A drone's processor gives off 1.8 W under its main board, and the belly cover below needs firm threads. One part should do both jobs.

Datum: centre plane, midway between the front and rear rotors, ground; y to the tail, z up.

- Board underside: z 9.9. Its 1.4 mm screws pass upward at (±14, −25.2) and (±13, 36.2).
- Processor: 12 × 12 mm at (0, −9), face at z 8.7. A soft pad, 0.7 mm thick, wants squeezing to 0.5.
- Shield can: 20 × 18 mm at (0, 12), down to z 8.4.
- Cover: meets this part at z 7.2, with M1.4 thread-rolling screws at (±12.5, −42.5), (±15.3, −10.5) and (±14.3, 31.5); tips at z 9.3.
- Cover floor: z 4 from y −26 to 14, rising to 5 at y 31. Its inner air slots run lengthwise at x ±1.4 and ±4.1.
- Leads loop round the board's front edge, y −35.2, within 8 mm of centre and at x ±11.6. Aerial sockets sit at (±6.4, 26.6).

500,000 a year; air up to 40 °C.

Heat and threads both call for metal, and the mass has to stay low. Die-cast A380 gives a 1 mm plate with fins and posts in one shot; the screw holes are drilled afterwards.

The plate lies from z 7.2 to 8.2. That leaves the pad its 0.5 mm under the processor and clears the shield can by 0.2 mm.

Five fins, 45 mm long, hang 2.4 mm down to z 4.8. They stand at x 0, ±2.75 and ±5.5, so that each inner slot of the cover feeds air between two fins. Their sides add 5 × 2 × 45 × 2.4 = 1,080 mm² of surface. They taper by 2.5° a side to leave the die.

Four posts reach the board at z 9.9, with 1.6 mm clearance holes. Six more end 0.3 mm below it and have 1.25 mm holes in which the cover's screws roll about 2 mm of thread.

The plate narrows between the screws to save mass. A 16 mm wide opening at the front frees the middle leads, and a waist 21.2 mm wide frees the outer two. The middle of the plate ends at y 24, short of the aerial sockets.

Each front arm beside the opening is 2.6 mm wide, and its cover screw sits 12.5 mm beyond the root with nothing behind it. At the plate's own 1 mm, a screwdriver's push of 10 N there would give 10 × 12.5 / (2.6 × 1² / 6) = 288 MPa, and A380 yields at about 160 MPa. So a rib under each arm, from y −40 to −25, makes it 2 mm thick, down to z 6.2. Even at the 2.3 mm width of the rib's lower edge, the arm sees only 10 × 12.5 / (2.3 × 2² / 6) = 82 MPa.

The plate's sides spread toward the rear arms from y 20, which gives each arm a neck 3.4 mm wide. Spreading only from y 26 would leave 0.9 mm, which about 2 N at the arm's end, 13 mm out, bends for good. This neck bears 160 × (3.4 × 1² / 6) / 13 = 7 N in handling, and once fitted the arm's post stands on the board.

The walls of the front opening have the 2° draft of the plate's rim, to leave the die.

The part in build123d (millimetres):

```python
"""Heat sink."""

import math
from build123d import *

RIB_PITCH = 2.75
PILOT_D = 1.1
CLEAR_D = 1.6
MAIN_Z = 9.9
MAIN_SCREWS = [(side * x, y) for side in (-1, 1) for x, y in ((14, -25.2), (13, 36.2))]
BELLY_SCREWS = [(side * x, y) for x, y in ((12.5, -42.5), (15.3, -10.5), (14.3, 31.5)) for side in (-1, 1)]
SINK_Z, SINK_T, SINK_FINS, SINK_FIN_Z, SINK_PILOT_D = 7.2, 1, 5, 4.8, 1.25


def outline(points):
    """A closed wire in XY through corners (x, y) or (x, y, radius)."""
    spots, runs = [Vector(*p[:2]) for p in points], []
    for k, p in enumerate(points):
        here = spots[k]
        back, on = (spots[k - 1] - here).normalized(), (spots[(k + 1) % len(spots)] - here).normalized()
        half, radius = math.radians(back.get_angle(on)) / 2, p[2] if len(p) > 2 else 0
        reach = radius / math.tan(half)
        runs.append((here + back * reach, here + (back + on).normalized() * (radius / math.sin(half) - radius), here + on * reach) if radius else (here,))
    edges = []
    for run, following in zip(runs, runs[1:] + runs[:1]):
        edges += [Edge.make_three_point_arc(*run)] if len(run) > 1 else []
        edges.append(Edge.make_line(run[-1], following[0]))
    return Wire(edges)


def grown(points, by):
    """The corners of an outline that lies so much further out."""
    spots, out = [Vector(*p[:2]) for p in points], []
    turn = math.copysign(1, sum(a.cross(b).Z for a, b in zip(spots, spots[1:] + spots[:1])))
    for k, p in enumerate(points):
        a, b = (spots[k] - spots[k - 1]).normalized(), (spots[(k + 1) % len(spots)] - spots[k]).normalized()
        moved = spots[k] + Vector(a.Y + b.Y, -a.X - b.X) * (turn * by / (1 + a.dot(b)))
        radius = p[2] if len(p) > 2 else 0
        out.append((moved.X, moved.Y, radius and max(radius + by * turn * math.copysign(1, a.cross(b).Z), 0.1)))
    return out


def oblong(x0, x1, y0, y1, radius=0):
    return [(x0, y0, radius), (x1, y0, radius), (x1, y1, radius), (x0, y1, radius)]


def both_sides(points):
    """A whole outline from its right half."""
    return points + [(-p[0], *p[1:]) for p in reversed(points)]


def ruled(sections):
    """A solid with straight flanks from each section to the next; those that are flat are true planes."""
    return Solid(Shell([Face(Wire.make_polygon([edge @ 0 for edge in face.outer_wire().order_edges()]))
                        if face.geom_type == GeomType.BSPLINE and len(face.edges()) == 4 and face.is_planar else face for face in Solid.make_loft(sections, True).faces()]))


def stack(levels, at=Location()):
    """A solid through outlines at heights: (corners, z)."""
    return ruled([at * Pos(0, 0, z) * outline(points) for points, z in levels])


def prism(points, z0, z1, draft=0, at=Location()):
    """An outline at z0, drawn to z1 and narrowing by the draft."""
    if not draft:
        return at * Solid.extrude(Face(Pos(0, 0, z0) * outline(points)), (0, 0, z1 - z0))
    return stack([(points, z0), (grown(points, -abs(z1 - z0) * math.tan(math.radians(draft))), z1)], at)


def spun(points, at=Location(), angle=360):
    """A section (r, z) turned about z."""
    return at * Solid.revolve(Face(Plane.XZ.location * outline(points)), angle, Axis.Z)


def peg(d, z0, z1, draft=0, at=Location()):
    """A round of diameter d at z0 that narrows toward z1 by the draft."""
    return spun([(0, z0), (d / 2, z0), (d / 2 - abs(z1 - z0) * math.tan(math.radians(draft)), z1), (0, z1)], at)


def holes(spots, z0, z1, d=PILOT_D, draft=0.5):
    return [peg(d, z0, z1, draft, Pos(x, y)) for x, y in spots]


SINK_OUTLINE = both_sides([(14.4, -44.4, 1.7), (14.4, -40, 1.5), (10.6, -37, 2), (10.6, -28.6, 1.5), (15.9, -27.2, 1.5), (15.9, -23.2, 1.5), (10.6, -21, 1.5), (10.6, -14.5, 1.5),
                           (16.9, -12.2, 1.2), (16.9, -8.8, 1.2), (10.6, -6.5, 1.5), (10.6, 20, 2), (16, 29.4, 1.5), (15, 38.1, 1.6), (11, 38.1, 1.5), (9.6, 24, 2)])


def heat_sink_casting():
    top = SINK_Z + SINK_T
    with BuildPart() as sink:
        add(prism(SINK_OUTLINE, top, SINK_Z, 2))
        add([prism(oblong(x - 1.7, x + 1.7, -40, -25, 0.3), SINK_Z, SINK_Z - 1, 2) for x in (-8.7, 8.7)])  # ribs under the front arms, which bear the push on the cover's screws
        add(prism(oblong(-8, 8, -46, -28, 2), top + 0.1, SINK_Z - 2, -2), mode=Mode.SUBTRACT)
        add([prism(oblong(x - 0.6, x + 0.6, -25, 20, 0.3), SINK_Z, SINK_FIN_Z, 2.5) for x in ((k - SINK_FINS // 2) * RIB_PITCH for k in range(SINK_FINS))])
        add([peg(3.4, top, MAIN_Z, 3, Pos(x, y)) for x, y in MAIN_SCREWS] + [peg(3.1, top, MAIN_Z - 0.3, 3, Pos(x, y)) for x, y in BELLY_SCREWS])
    return sink.part


with BuildPart() as sink:
    add(heat_sink_casting())
    add(holes(MAIN_SCREWS, SINK_Z, MAIN_Z, CLEAR_D, 0) + holes(BELLY_SCREWS, SINK_Z, MAIN_Z, SINK_PILOT_D, 0), mode=Mode.SUBTRACT)

result = sink.part
```
